An air cylinder swings a picking arm through this crank. The fitter sets the swing between 50 and 90°, to either side, and the arm's plumb position must not shift. Datum: the swing axis, arm plumb.

- Shaft: 25 mm, with an 8 mm key that reaches 15.5 mm from the axis, level with it, and bears fully on the first 13.5 mm of hub. Nut and spacer suit a hub 18.5 to 22 mm thick.
- Cylinder: pivot 400 below; pivot to pin 330 closed, 430 open.
- Pin: M10, clamped on a 28 mm foot; 1,570 N acts 37 behind the plate. M10 button screws, 17.5 mm heads, limit its setting.
- Plumb switch: 8 mm, facing up, 176 below and 4 to one side. A steel edge must pass its middle 1 mm before plumb, with a 1 mm gap. Its nuts set the gap; its bracket's slots trim it sideways, up to 7 mm either side of the axis, and set it over for a swing to the other side.
- Torque: 185 N m if the arm is blocked.
- 400 a year.

Plumb stays put if the pin moves on an arc about the cylinder's pivot, at its closed length. So the slot has a radius of 330 mm, centred 400 mm below the axis. The pin 24 mm across gives 90°, 86 mm gives 50°, and the mirrored half serves the other side. The slot runs 21° each way, which leaves room for a stop screw at 19°.

The blank is plasma cut from 19 mm S355. A blocked arm loads the key with 185 / 0.0125 = 14.8 kN, about 300 MPa on its 13.5 mm. That is close to yield, and the nut's friction is the reserve, so a softer metal is out.

Only what must be true is machined: the 10.2 mm slot is milled, and the hub bored and broached. Three 6.6 mm holes hold the plate meanwhile. The band round the slot is 36 mm wide, which leaves 12.9 mm on each side.

A finger reaches down to 175 mm. Its tip is 10 mm wide, so an edge stands 5 mm off centre on either side for the switch.

The model, in build123d:

```python
"""Crank plate."""

from dataclasses import dataclass
from math import atan2, cos, hypot, pi, radians, sin, sqrt, tan
from build123d import *

Z = Vector(0, 0, 1)
SIDES = (1, -1)
LEAD = 0.5  # lead-in chamfer on bores and shaft ends
PITCH = {3: 0.5, 4: 0.7, 5: 0.8, 6: 1, 8: 1.25, 10: 1.5, 12: 1.75, 16: 2}  # ISO 261 coarse
CLEAR = {3: 3.4, 4: 4.5, 5: 5.5, 6: 6.6, 8: 9, 10: 11, 12: 13.5}  # ISO 273 medium
BEARING_6205 = (25, 33.6, 52, 15)
JOURNAL_D, _, HEAD_BORE, BEARING_W = BEARING_6205
KEY_W = 8
KEYWAY = 3.3
CRANK_T = 19.05
PIVOT_DROP, SLOT_R = 400, 330  # the slot is centred on the cylinder's pivot
SLOT_HALF, SLOT_W, BAND_W, CRANK_HUB_D = 21, 10.2, 36, 60
FLAG_R, FLAG_W, FLAG_ROOT = 175, 10, 24  # the crank's finger, which the plumb switch reads
CRANK_FIXTURE = ((-22, -42), (22, -42), (0, -100))  # holes that hold the crank while it is milled


def mouth(at, way, x=None):
    """A place whose z points along way."""
    return (Plane(at, z_dir=way) if x is None else Plane(at, x_dir=x, z_dir=way)).location


def block(xs, ys, zs, mode=Mode.ADD):
    """A box between two limits on each axis."""
    with Locations(tuple(sum(limits) / 2 for limits in (xs, ys, zs))):
        Box(*(abs(b - a) for a, b in (xs, ys, zs)), mode=mode)


def spin(points, mode=Mode.ADD):
    """Revolves an outline (r, z) about z."""
    with BuildSketch(Plane.XZ) as section:
        Polygon(*points, align=None)
    revolve(section.sketch, Axis.Z, mode=mode)


def prism(sketch, plane, start, end, mode=Mode.ADD):
    """Extrudes a flat sketch, laid on plane, from start to end along the plane's normal."""
    extrude(plane.offset(start) * sketch, end - start, dir=plane.z_dir, mode=mode)


def corners(sketch, *spots):
    """The vertices nearest to these points."""
    return [sketch.vertices().sort_by_distance((*spot, 0))[0] for spot in spots]


def mirrored(*spots):
    return [(s * x, y) for x, y in spots for s in SIDES]


def tangent_band(a, ra, b, rb):
    """The four corners of the band that joins two circles by their outer tangents."""
    along = atan2(b[1] - a[1], b[0] - a[0])
    spread = pi / 2 - atan2(ra - rb, sqrt(hypot(b[0] - a[0], b[1] - a[1]) ** 2 - (ra - rb) ** 2))
    return [(c[0] + r * cos(along + s * spread), c[1] + r * sin(along + s * spread)) for c, r, s in ((a, ra, -1), (b, rb, -1), (b, rb, 1), (a, ra, 1))]


@dataclass(frozen=True)
class Holes:
    """Like holes that enter at spots and run along way. kind: drill, flat (a flat floor), ream, bore or tap."""

    kind: str
    d: float
    depth: float
    way: Vector
    spots: list
    through: bool = False
    lead: float = 0
    fine: float = 0

    @property
    def pitch(self):
        return self.fine or PITCH[self.d]

    @property
    def core(self):
        """Diameter and depth of the drilled hole."""
        if self.kind == "tap":
            return round(self.d - self.pitch + 0.001, 1), self.depth + (0 if self.through else 3 * self.pitch)
        if self.kind == "ream":
            return round(self.d - (0.2 if self.d < 13 else 0.5), 1), self.depth + (0 if self.through else 1)
        return self.d, self.depth

    @property
    def outline(self):
        r, (core, deep) = self.d / 2, self.core
        points = [(0, 0), (r + self.lead, 0), *([(r, self.lead)] if self.lead else []), (r, self.depth)]
        if self.through or self.kind in ("flat", "bore"):
            return points + [(0, self.depth)]
        if core < self.d:
            points += [(core / 2, self.depth), (core / 2, deep)]
        return points + [(0, deep + core / 2 * tan(radians(31)))]


def cutter(holes):
    with BuildPart() as part:
        spin(holes.outline)
    return part.part


def drill(*sets):
    for holes in sets:
        tool = cutter(holes)
        with Locations([mouth(spot, holes.way) for spot in holes.spots]):
            add(tool, mode=Mode.SUBTRACT)


def on_slot(angle):
    """Across and up from the swing axis, so many degrees along the crank's slot."""
    return SLOT_R * sin(radians(angle)), SLOT_R * cos(radians(angle)) - PIVOT_DROP


def crank_band(width):
    with BuildSketch() as sketch:
        SlotArc(CenterArc((0, -PIVOT_DROP), SLOT_R, 90 - SLOT_HALF, 2 * SLOT_HALF, mode=Mode.PRIVATE), width)
    return sketch.sketch


def crank_outline():
    foot, rail = on_slot(8), on_slot(0)[1] - BAND_W / 2
    with BuildSketch() as sketch:
        add(crank_band(BAND_W))
        Circle(CRANK_HUB_D / 2)
        Polygon(*tangent_band((0, 0), CRANK_HUB_D / 2, (0, foot[1]), foot[0]), align=None)
        fillet(corners(sketch, *mirrored((foot[0], foot[1] + BAND_W / 2))), 25)
        Polygon((FLAG_W / 2, -FLAG_R), (FLAG_ROOT / 2, rail + 1), (-FLAG_ROOT / 2, rail + 1), (-FLAG_W / 2, -FLAG_R), align=None)
        fillet(corners(sketch, *mirrored((FLAG_ROOT / 2, rail))), 8)
    return sketch.sketch


CRANK_BORE = Holes("bore", JOURNAL_D, CRANK_T, -Z, [(0, 0, CRANK_T)], through=True, lead=LEAD)
CRANK_FIXTURE_HOLES = Holes("drill", CLEAR[6], CRANK_T, -Z, [(x, y, CRANK_T) for x, y in CRANK_FIXTURE], through=True)

with BuildPart() as part:
    prism(crank_outline(), Plane.XY, 0, CRANK_T)
    prism(crank_band(SLOT_W), Plane.XY, 0, CRANK_T, Mode.SUBTRACT)
    drill(CRANK_BORE, CRANK_FIXTURE_HOLES)
    block((0, JOURNAL_D / 2 + KEYWAY), (-KEY_W / 2, KEY_W / 2), (0, CRANK_T), Mode.SUBTRACT)

result = part.part
```
